This carrier hangs a 0.25 mm platinum wire across a buffer well and holds the contact pin that feeds it. Sizes are in mm from the pin's axis at the tank's rim.
- Cup: bore 21 at the rim, narrowing 5° a side, 32 deep, with a central peg 8.7 wide and 3.2 high.
- Toward the well: a slit 3.9 wide and 3 deep; the end wall's inner face 16.9 away at the floor and 15.8 at the rim; a crosswise space 43 deep, reaching 82 one way from the axis and 2.5 the other, with two pairs of pegs, 3.6 apart and centred 21.4 away, at 15.5 and 70.5 along it.
- Opposite the slit: two ledges 13.5 down, beside a 4.6 slot open to the rim.
- Pin: 5.5 hexagon, 4.5 high; M3 stud, 6 long, with nut; tip 4.5 above the rim. Its soldered joint must stay dry.
- The lid rests on the carrier, 1.5 above the rim, and pulls it up with 8 N.
- A fingertip must free it. 5,000 a year.

Polycarbonate is stiff enough for the long bar and springy enough for a latch, so the carrier is one injection moulding.

A 1.5 mm flange sits on the rim and carries the lid. Below it, a hexagon pocket keeps the pin from turning, and the open bore above the pocket takes potting resin over the joint. The tail closes round the cup's peg and shields the nut.

The latch is a tab 1.2 mm thick with a barb on each side of a button. The barbs reach 0.8 mm under the ledges. Bending them clear over 11.5 mm strains the tab by 3 x 1.2 x 0.8 / (2 x 11.5²) = 1.1%, which suits repeated use.

A 3.4 mm web passes the slit and stops rotation. The arm leads down to a bar 3 mm thick and 81 mm long. A groove guides the wire down the arm's back, and notches in the bar hold it taut.

The model, in CadQuery:

```python
"""Red carrier. The electrode carrier, with its latch turned about the pin by `turn`.

The pin's axis is z, and x points toward the well. Heights count from the tank's underside, so the rim is at 45.5.
"""

from math import cos, radians, tan
import cadquery as cq

DRAFT = 1
SHUT_OFF_DRAFT = 3  # of the edges along which a mould's halves shut on each other
LEAN, SHUT_OFF = tan(radians(DRAFT)), tan(radians(SHUT_OFF_DRAFT))
RIM = 45.5
CUP_R = 12.5
CUP_WALL = 2
CUP_TAPER = 5
SILL_Z = 42.5
FLANGE_R, FLANGE_T, SPIGOT_H = 11.5, 1.5, 2
HEAD_R, HEAD_BORE, HEAD_Z, HEAD_FLOOR = 7.5, 5.3, 26, 28
POCKET_Z = 23.5
POCKET_FLOOR = 2
TAIL_R, TAIL_BORE, TAIL_Z = 5.7, 4.5, 14
WEB_T, ARM_T = 3.4, 4.2
ARM_TOP_X, ARM_LOW_X, JOG_Z = (16.4, 20.5), (19.4, 24), (25, 29)
BAR_X, BAR_T, BAR_L, BAR_Z, BAR_H = 21.4, 3, 81, 3, 8.5
NOTCHES, NOTCH_W, NOTCH_H = (13, 18, 68, 73), 2.5, 4.5
NICK_Z, NICK_H, NICK_DEPTH = 8, 1, 1.2
GROOVE, CHANNEL_X, ARM_GROOVE_X = 1.2, 6.1, (17.7, 20.5)  # floors of the wire's grooves in the head and down the arm's back
LATCHES = 0, 90  # red and black point different ways, so that each fits only its own cup
CATCH_Z, HOOK, CATCH_PLAY, BARB = 32, 5, 0.2, 0.8
TAB_X, TAB_T, TAB_W, TAB_Z, TAB_LEAN, FLAT_X = 9.3, 1.2, 4, 28.5, 0.15, 6.5
BARBS_W = 8.6
BUTTON_TOP = 35.5
HEX_AF = 5.5
STUD_D = 3
LID_Z = RIM + FLANGE_T


def trapezium(low, high, z0, z1):
    """Corners of a trapezium that is `low` wide at z0 and `high` wide at z1."""
    return [(-low / 2, z0), (low / 2, z0), (high / 2, z1), (-high / 2, z1)]


def cup_bore(z):
    """A cup's inner radius at height z."""
    return CUP_R - CUP_WALL - (RIM - z) * tan(radians(CUP_TAPER))


def catch(x, drop=0):
    """A point of the catching face; it rises outward, so that a pull draws the barbs in."""
    return -x, CATCH_Z - drop + (x - TAB_X) * tan(radians(HOOK))


def arm_back():
    """The arm's edge toward the tank's end wall, from its foot upward; the mould parts along it."""
    low, high = JOG_Z[0] - 2, JOG_Z[0]
    return [(ARM_LOW_X[0], BAR_Z), (ARM_LOW_X[0] - (low - BAR_Z) * SHUT_OFF, low), (ARM_TOP_X[0] + (LID_Z - high) * SHUT_OFF, high), (ARM_TOP_X[0], LID_Z)]


def arm_front():
    """The arm's edge away from the tank's end wall, from its top downward."""
    return [(ARM_TOP_X[1], LID_Z), (ARM_TOP_X[1] + 0.3, JOG_Z[1] + 2), (ARM_LOW_X[1] - 0.3, JOG_Z[1] - 1), (ARM_LOW_X[1], BAR_Z)]


def tab_back(z, out=0):
    """A point of the spring tab's back, or `out` from it; the tab leans, as the mould parts along it."""
    return TAB_T - TAB_X + (z - CATCH_Z + CATCH_PLAY) * SHUT_OFF - out, z


def over_barbs():
    """The room above the barbs, open upward through the carrier's flange."""
    back, outer = TAB_X - TAB_T, CUP_R + 1
    sides = (
        cq.Workplane("YZ")
        .polyline(trapezium(BARBS_W, BARBS_W + 2 * (LID_Z - TAB_Z - 1) * SHUT_OFF, TAB_Z + 1, LID_Z))
        .close()
        .extrude(-2 * CUP_R)
    )
    return (
        cq.Workplane("XZ")
        .polyline([tab_back(catch(back, CATCH_PLAY)[1]), tab_back(LID_Z), (-outer - 1, LID_Z), catch(outer, CATCH_PLAY)])
        .close()
        .extrude(BARBS_W, both=True)
        .intersect(sides)
    )


def latch():
    """The spring tab, which hangs from the carrier's flange on its -x side."""
    back, r, root = TAB_X - TAB_T, cup_bore(CATCH_Z), RIM - SPIGOT_H
    edge = [(TAB_W / 2 - 1, TAB_Z), (TAB_W / 2 - 0.05, TAB_Z + 1.5), (TAB_W / 2, CATCH_Z), (TAB_W / 2 - TAB_LEAN, LID_Z)]
    barbs = (
        cq.Workplane("XZ")
        .polyline([(0, TAB_Z), (r - 0.4, TAB_Z), (r, CATCH_Z - 1), (r, CATCH_Z), (0, CATCH_Z)])
        .close()
        .revolve(360, (0, 0, 0), (0, 1, 0))
        .intersect(
            cq.Workplane("XY")
            .box(CUP_R, BARBS_W, CUP_R, centered=(False, True, False))
            .translate((BARB - back - CUP_R, 0, TAB_Z))
        )
        .translate((-BARB, 0, 0))
        .cut(over_barbs())
    )
    outline = (
        cq.Workplane("YZ")
        .polyline(edge + [(-y, z) for y, z in reversed(edge)])
        .close()
        .extrude(-2 * CUP_R)
    )
    return (
        cq.Workplane("XZ")
        .polyline([(-back, TAB_Z), tab_back(catch(back, CATCH_PLAY)[1]), tab_back(root - 0.4), tab_back(root, -0.4), tab_back(LID_Z, -0.4),
                   tab_back(LID_Z, TAB_T), tab_back(BUTTON_TOP, TAB_T), (0.05 - CUP_R, BUTTON_TOP - 1.5), (-CUP_R, CATCH_Z),
                   (0.05 - CUP_R, TAB_Z + 1), (1 - CUP_R, TAB_Z)])
        .close()
        .extrude(TAB_W, both=True)
        .intersect(outline)
        .union(barbs)
    )


def arm_groove():
    """The wire's way through the web and down the arm's back, drafted from below."""
    return (
        cq.Workplane("XY", origin=(0, 0, BAR_Z))
        .moveTo(ARM_GROOVE_X[1] - 5 / 2, 0)
        .rect(5, 1.8)
        .workplane(offset=LID_Z - GROOVE - BAR_Z)
        .moveTo(ARM_GROOVE_X[0] - 1.7 / 2, 0)
        .rect(1.7, 1)
        .loft()
    )


def nicks(back=ARM_TOP_X[0]):
    """Where the wire turns out of the arm, and round the bar's end."""
    arm_nick = (
        cq.Workplane("XY")
        .box(ARM_LOW_X[0] + NICK_DEPTH - back, ARM_T + 0.5, NICK_H, centered=(False, True, False))
        .translate((back, 0, NICK_Z))
    )
    end_nick = (
        cq.Workplane("XY")
        .box(BAR_X + BAR_T - back, 2 * NICK_DEPTH, NICK_H, centered=False)
        .translate((back, BAR_L - NICK_DEPTH, NICK_Z))
    )
    return arm_nick.union(end_nick)


def wire_channel(top=LID_Z):
    """The wire's groove up the wall of the head's bore."""
    height = top - HEAD_FLOOR
    spread = 2 * height * tan(radians(0.6))
    return (
        cq.Workplane("XY", origin=(CHANNEL_X - 1, 0, HEAD_FLOOR))
        .rect(2, 1)
        .workplane(offset=height)
        .rect(2 + spread, 1 + spread)
        .loft()
    )


def head_bore(z):
    return HEAD_BORE - (LID_Z - z) * LEAN


def wire_notches():
    return (
        cq.Workplane("XY", origin=(0, 0, BAR_Z))
        .pushPoints([(BAR_X, y) for y in NOTCHES])
        .rect(2 * BAR_T, NOTCH_W)
        .extrude(NOTCH_H, taper=SHUT_OFF_DRAFT)
    )


turn = LATCHES[0]

spigot_r, spigot_z, under = cup_bore(RIM) - 0.25, RIM - SPIGOT_H, POCKET_Z - POCKET_FLOOR
web = [(WEB_T / 2 - 0.7, SILL_Z + 0.3), (WEB_T / 2, SILL_Z + 1.2), (WEB_T / 2, LID_Z)]

# Head, with lead-ins at its mouth, its spigot and its tail
carrier = (
    cq.Workplane("XZ")
    .polyline([(HEAD_BORE + 0.6, LID_Z), (head_bore(LID_Z - 0.6), LID_Z - 0.6), (head_bore(HEAD_FLOOR), HEAD_FLOOR),
               (STUD_D / 2 + 0.1, HEAD_FLOOR), (STUD_D / 2 + 0.1, under), (TAIL_BORE - 0.1, under), (TAIL_BORE + 0.05, TAIL_Z + 0.5),
               (TAIL_BORE + 0.55, TAIL_Z), (TAIL_R - 0.1, TAIL_Z), (TAIL_R + 0.05, HEAD_Z), (HEAD_R - 0.3, HEAD_Z), (HEAD_R, spigot_z),
               (spigot_r - 1, spigot_z), (spigot_r, spigot_z + 1), (spigot_r, RIM), (FLANGE_R, RIM), (FLANGE_R, LID_Z)])
    .close()
    .revolve(360, (0, 0, 0), (0, 1, 0))
)
pocket_af, pocket_h = HEX_AF + 0.1, HEAD_FLOOR - POCKET_Z
pocket = (
    cq.Workplane("XY", origin=(0, 0, POCKET_Z))
    .polygon(6, pocket_af / cos(radians(30)))
    .workplane(offset=pocket_h)
    .polygon(6, (pocket_af + 2 * pocket_h * LEAN) / cos(radians(30)))
    .loft()
)
carrier = carrier.cut(pocket)

# Latch, with a flat behind it
flat = (
    cq.Workplane("XZ")
    .polyline([(-TAB_X, HEAD_Z), (0.2 - FLAT_X, HEAD_Z), (-FLAT_X, spigot_z), (-TAB_X, spigot_z)])
    .close()
    .extrude(HEAD_R, both=True)
)
carrier = (
    carrier
    .cut(flat.rotate((0, 0, 0), (0, 0, 1), turn))
    .cut(over_barbs().rotate((0, 0, 0), (0, 0, 1), turn))
    .union(latch().rotate((0, 0, 0), (0, 0, 1), turn))
)

# Web and arm
carrier = carrier.union(
    cq.Workplane("YZ", origin=(HEAD_R - 1, 0, 0))
    .polyline(web + [(-y, z) for y, z in reversed(web)])
    .close()
    .extrude(ARM_TOP_X[0] - HEAD_R + 1.5)
)
arm_sides = (
    cq.Workplane("YZ")
    .polyline(trapezium(ARM_T + 0.1, WEB_T + 0.05, BAR_Z, LID_Z))
    .close()
    .extrude(2 * BAR_X)
)
arm = (
    cq.Workplane("XZ")
    .polyline(arm_back() + arm_front())
    .close()
    .extrude(ARM_T, both=True)
    .intersect(arm_sides)
)
carrier = carrier.union(arm)

# Bar with its lug
bar = (
    cq.Workplane("XY", origin=(BAR_X, BAR_L / 2, BAR_Z))
    .rect(BAR_T, BAR_L)
    .extrude(BAR_H, taper=DRAFT)
)
lug = (
    cq.Workplane("XY", origin=(BAR_X, NOTCHES[0], BAR_Z + BAR_H))
    .box(BAR_T - 0.5, 4, 2, centered=(True, True, False))
)
carrier = carrier.union(bar).union(lug)

# The wire's way
head_groove = (
    cq.Workplane("XY", origin=(0, 0, LID_Z - GROOVE))
    .box(ARM_GROOVE_X[0], GROOVE, GROOVE, centered=(False, True, False))
)
result = (
    carrier
    .cut(head_groove)
    .cut(wire_channel())
    .cut(arm_groove())
    .cut(nicks())
    .cut(wire_notches())
)
```
